Each end of a lift carriage needs a block that meets the damper at the end of the stroke. Yearly need: 300.

Take the carriage plate's back face, its centre line and its end edge as datum. The damper's axis runs along the stroke, 30 mm behind the plate on the centre line. Its end is 45 mm across and swells towards 62 mm when squeezed. The plate has two M12 threads 20 mm in from the end edge, 16 mm to either side of the centre line.

Behind the plate there is 70 mm to the column's face. A fixed gear rack has its tooth tips 33 mm to one side of the centre line, and the drive pinion begins 65 mm in from the end edge. A hit puts 12 kN on average into the block, along the stroke. Greasy, enclosed space; no paint chips may fall into the gear.

The damper should be met on its whole end, so the struck face is 60 x 60 mm and centred on the damper's axis. That leaves 3 mm to the rack's teeth and 10 mm to the column.

The block is sawn from flat S235 bar, 40 mm along the stroke, and ends flush with the plate. The two counterbored screw holes run square to the stroke, so the struck face stays unbroken.

The hit acts 30 mm off the plate: 12 kN x 30 mm = 360 N m. With the screws 20 mm from the block's edge, that pulls 9 kN on each M12. Counterbores 13 mm deep sink the heads, which would otherwise take up the space towards the column. A very hard hit may shift the block by the 0.75 mm of play in its holes, which does no harm.

Zinc plating replaces paint, which would chip under the damper.

CAD program (CadQuery, mm):

```python
"""Lift striker. z = 0 lies on the plate's back face, and z points to the column; x = 0 is the centre line.
y runs along the stroke, with y = 0 on the line of the screws, 20 mm in from the plate's end edge."""

import cadquery as cq

CLEAR = {3: 3.4, 4: 4.5, 5: 5.5, 6: 6.6, 8: 9, 10: 11, 12: 13.5, 16: 17.5, 20: 22}
COUNTERBORE = {6: (11, 7), 8: (15, 9), 10: (18, 11), 12: (20, 13), 16: (26, 14)}
STRIKER, STRIKER_SCREWS = (60, 40, 60), [(-16, 0), (16, 0)]  # behind the plate, so that a buffer is met on its whole face

size = STRIKER
screw = 12
points = STRIKER_SCREWS

length, width, height = size
stop = (
    cq.Workplane("XY")
    .box(length, width, height, centered=(True, True, False))
    .faces(">Z")
    .workplane()
    .pushPoints(points)
    .cboreHole(CLEAR[screw], *COUNTERBORE[screw])
)

result = stop
```
